An unmanned aircraft's parachute leaves through a long door in the top of its fuselage. Your part is what the door closes on along both sides and at the rear.

Distances are aft from the nose, heights above the chord plane.
- Door: half width 54 mm from 562 to 790, narrowing to 42 at 954. Its inner face lies 2.2 mm under the outer surface.
- Seal: sponge strip 2.8 mm wide and 3.5 high, squeezed to 2.5.
- Two plywood keels, 3 mm thick, run below the door's edges, from ±53.5 at 570 to ±42 at 959. Their tops lie 6.2 mm under the outer surface. In a landing each passes up to 0.6 kN of shear to the skin, which is 1.2 mm thick.
- The parachute, 72 mm wide, lies between 626 and 904.
- Cords cross ahead of 577; keep clear.
- Rain enters by the slot behind the door. It must reach a gutter that starts at 948, height 35.

60 a year.

The frame is both a seal seat and a structural joint, on a surface that narrows and curves along 370 mm. Sintered PA12 gives that shape, the groove and the keel seats in one piece.

Each side is a sill that fills the space from the skin down to 6 mm under the outer surface. That leaves room for a seal groove 2.5 mm deep with material below it. Under the sill, a land sits on the keel's top edge, and a lip 2 mm thick laps its inner face by 5 mm. Over 362 mm of lip, 600 N is 0.33 MPa in the glue, even if the lip works alone.

The opening tapers with the keels. At the pack's rear end it is 80 mm wide, so the 72 mm parachute has 4 mm on each side.

A dam from 938.5 to 945 mm carries the seal across the rear. Behind it, a ledge 3 mm thick leads the rain aft to the gutter, away from the parachute.

CAD program (CadQuery, mm):

```python
"""Door frame."""

import math
import cadquery as cq

GLUE = 0.1
GAP = 0.6  # round every cover
PLY, FRAME = 3, 4
SHELL = 1.2
COVER = 2.2
DRAFT = 3
HULL = [(156, 66, 66, 66, 2, 2), (200, 65, 66, 75, 2.2, 2.3), (270, 65, 65, 90, 3, 3.1), (340, 66, 64, 96, 3.6, 3.8),
        (560, 68, 63, 96, 3.7, 3.8), (700, 70, 62, 86, 3.4, 3.4), (785, 69, 60, 75, 3.1, 3.1), (870, 62, 56, 63, 3, 2.8),
        (962, 56, 51, 52, 2.8, 2.5), (1005, 48, 46.5, 46, 2.4, 2.3), (1052, 41, 41, 41, 2, 2), (1114, 35, 35, 35, 2, 2)]
RING_Y, CONE_Y, TAIL_Y = HULL[0][0], HULL[-4][0], HULL[-1][0]
DOOR_Y, DOOR_END = 562, 954
COVER_PLAN = [(41, 268), (41, 320), (88, 320), (88, 421), (57, 421), (57, 484), (54, 496), (54, DOOR_Y - GAP / 2)]
DOOR_PLAN = [(54, DOOR_Y + GAP / 2), (54, 790), (42, DOOR_END)]
SILL_DOWN_TO = (43, 38, 33)  # at the door's front, knee and rear
COVER_FRAME_END = 571
DOOR_WAY = [(49, COVER_FRAME_END), (40, 908), (38, 938.5)]  # the opening of the door's frame
DAM_END, GUTTER_FROM, GUTTER_T = 945, 948, 3  # under the slot behind the door a gutter leads the rain into the tail cone
SEAL_GROOVE = 2.5
SEAL_EDGES = (-0.9, -3.7)
SEAL_BED = 6
CORNER = 4
BAY_FRAME_Y = 566
TAIL_FRAME_TOP = 35
WALL_X = 53.5
KEEL_ENDS, KEEL_LIP, KEEL_LAP = ((WALL_X, BAY_FRAME_Y + FRAME + GLUE), (42, CONE_Y - 3 - GLUE)), 2, 5  # x and y; the lip that each edge is bonded to, and its height
KEEL_INSET = 6.2
BRIDLE_WAY = 6  # between this frame and the one ahead of it, the parachute's cords cross into its bay
TROUGH_W = 3
UPPER, LOWER = 1, -1


def sin(degrees):
    return math.sin(math.radians(degrees))


def cos(degrees):
    return math.cos(math.radians(degrees))


def tan(degrees):
    return math.tan(math.radians(degrees))


def steps(start, end, count):
    return [start + (end - start) * k / count for k in range(count + 1)]


def row_at(rows, at):
    """The row between the given ones, on curves that never overshoot them."""
    rates = [[(v - u) / (b[0] - a[0]) for u, v in zip(a, b)] for a, b in zip(rows, rows[1:])]
    slopes = [rates[0], *([2 * p * q / (p + q) if p * q > 0 else 0 for p, q in zip(a, b)] for a, b in zip(rates, rates[1:])), rates[-1]]
    k = sum(r[0] <= at for r in rows[1:-1])
    h = rows[k + 1][0] - rows[k][0]
    t = (at - rows[k][0]) / h
    return [(1 + 2 * t) * (1 - t) ** 2 * a + t * (1 - t) ** 2 * h * p + t * t * (3 - 2 * t) * b + t * t * (t - 1) * h * q
            for a, b, p, q in zip(rows[k], rows[k + 1], slopes[k], slopes[k + 1])][1:]


def hull_at(y, u, face):
    """A point of the fuselage: u runs from its right side over the top or the belly to its left."""
    half, top, bottom, *square = row_at(HULL, y)
    high, n = (top, square[0]) if face == UPPER else (bottom, square[1])
    c, s = cos(180 * u), sin(180 * u)
    r = (abs(c) ** n + abs(s) ** n) ** (-1 / n)
    return cq.Vector((half - tan(DRAFT) * min(n - 2, 1) * high * s * r) * c * r, y, face * high * s * r)


def normal_at(y, u, face):
    """Points out of the surface."""
    along = hull_at(y + 1e-3, u, face) - hull_at(y - 1e-3, u, face)
    across = hull_at(y, u + 1e-4, face) - hull_at(y, u - 1e-4, face)
    return along.normalized().cross(across.normalized()).normalized() * face


def under(y, u, face, inset):
    """The point inset under the fuselage's surface, within the plane of its section."""
    normal = normal_at(y, u, face)
    lean = normal.y
    return hull_at(y, u, face) - cq.Vector(normal.x, 0, normal.z) * (inset / (1 - lean * lean))


def spline(points):
    return cq.Edge.makeSpline(points, parameters=list(range(len(points))))


def hull_loop(y, inset=0.0):
    upper, lower = ([under(y, u, face, inset) for u in steps(0, 1, 18)] for face in (UPPER, LOWER))
    upper[0], upper[-1] = (cq.Vector(p.x, y, 0) for p in (upper[0], upper[-1]))
    return cq.Wire.assembleEdges([spline(upper), spline([upper[0], *lower[1:-1], upper[-1]])])


def hull(inset=0.0):
    """The fuselage, or the room that lies inset under its skin; it runs a little past both ends."""
    return cq.Solid.makeLoft([hull_loop(y, inset) for y in steps(RING_Y - 6, TAIL_Y + 6, 27)])


def block(x0, x1, y0, y1, z0, z1):
    return cq.Workplane(origin=(x0, y0, z0)).box(x1 - x0, y1 - y0, z1 - z0, centered=False)


BACK = (5, 150)


def mirrored(half):
    """A symmetric outline from its right half."""
    return [*half, *((-x, y) for x, y in reversed(half))]


def plan(half, grow, radius=CORNER):
    """A prism on a symmetric outline, with round corners."""
    outline = cq.Wire.makePolygon([(x, y, BACK[0]) for x, y in mirrored(half)], close=True).offset2D(grow, "intersection")[0]
    outline = outline.fillet2D(radius, outline.Vertices())
    return cq.Workplane(obj=outline).toPending().extrude(BACK[1] - BACK[0])


TROUGH_X = COVER_PLAN[-1][0] + GAP + TROUGH_W / 2
OPENING = [*((x + GAP, y + GAP * k) for (x, y), k in zip(COVER_PLAN, (-1, -1, -1, 1, 1))), (TROUGH_X + TROUGH_W / 2, COVER_FRAME_END + BRIDLE_WAY),
           (DOOR_PLAN[0][0] + GAP, COVER_FRAME_END + BRIDLE_WAY + 8), (DOOR_PLAN[1][0] + GAP, DOOR_PLAN[1][1]), (DOOR_PLAN[2][0] + GAP, DOOR_END), (DOOR_PLAN[2][0] + GAP + 1, CONE_Y + 12)]


def seal_band(front, back, grow=0.0):
    """What lies above the floor of the door seal's groove, between two stations."""
    (x0, knee), (x1, end) = DOOR_PLAN[1:]
    outline = [*DOOR_PLAN[:2], (x1 + (x0 - x1) * (end - DAM_END) / (end - knee), DAM_END)]
    outer, inner = (plan(outline, edge + k * grow) for edge, k in zip(SEAL_EDGES, (1, -1)))
    return outer.cut(inner).intersect(block(-80, 80, front, back, *BACK)).cut(hull(COVER + SEAL_GROOVE))


KEEL_WAY = (cq.Vector(*KEEL_ENDS[1]) - cq.Vector(*KEEL_ENDS[0])).normalized()
# The right keel's middle plane: its x points aft and counts as y does, its y points up.
KEEL_PLANE = cq.Plane(cq.Vector(*KEEL_ENDS[0]) - KEEL_WAY * KEEL_ENDS[0][1], KEEL_WAY, KEEL_WAY.cross(cq.Vector(0, 0, 1)))


def keel_x(y):
    return KEEL_ENDS[0][0] + (y - KEEL_ENDS[0][1]) * KEEL_WAY.x / KEEL_WAY.y


def keel_edge():
    """The corners of a keel's upper edge, from the front."""
    def corner(y):
        points = [under(y, u, UPPER, KEEL_INSET) for u in steps(0.05, 0.5, 180)]
        return y, min(points, key=lambda p: abs(p.x - keel_x(y) - PLY / 2)).z
    return [corner(y) for y in steps(KEEL_ENDS[0][1], KEEL_ENDS[1][1], 8)]


def keel_slab(inboard, outboard, lift, end):
    """A slab beside the right keel's middle plane, from the keel's upper edge, once that is lifted, to a height."""
    edge = [(y, z + lift) for y, z in keel_edge()]
    return (
        cq.Workplane(KEEL_PLANE)
        .workplane(offset=inboard)
        .polyline([*edge, (edge[-1][0], end), (edge[0][0], end)])
        .close()
        .extrude(outboard - inboard)
    )


def keel_rails(front, back):
    """Between the skin and each keel's edge: a land for the edge, and a lip on its inner face."""
    half = PLY / 2 + GLUE
    rail = (
        keel_slab(-half - KEEL_LIP, half + 1, -KEEL_LAP, 120)
        .cut(keel_slab(-half, half + 2, GLUE, -120))
        .intersect(block(0, 80, front, back, -120, 120))
        .intersect(hull(SHELL + GLUE))
    )
    return rail.mirror("YZ", union=True)


front, back, gutter = COVER_FRAME_END + BRIDLE_WAY, GUTTER_FROM - GLUE, TAIL_FRAME_TOP - GUTTER_T
side = [*zip((front, DOOR_PLAN[1][1], DAM_END), SILL_DOWN_TO), (DAM_END, 80), (front, 80)]
opening = cq.Workplane(origin=(0, 0, -150)).polyline(mirrored(DOOR_WAY)).close().extrude(300)
dam = (
    block(-80, 80, DOOR_WAY[-1][1], DAM_END, gutter, 80)
    .union(block(-80, 80, DAM_END - 1, back, gutter, TAIL_FRAME_TOP))
    .intersect(hull(SHELL + GLUE + 0.05))
)
# Sinks the part of the coaming that lies in the skin's opening by the cover's thickness.
ledge = plan(OPENING, 0.2).cut(hull(COVER))

frame = (
    cq.Workplane("YZ")
    .workplane(offset=-100)
    .polyline(side)
    .close()
    .extrude(200)
    .intersect(hull(SHELL + GLUE))
    .cut(hull(SEAL_BED))
    .union(dam)
    .cut(opening)
    .union(keel_rails(front, DOOR_WAY[-1][1] + 1))
    .cut(ledge)
    .cut(seal_band(front - 1, DAM_END, GLUE))
)

result = frame
```
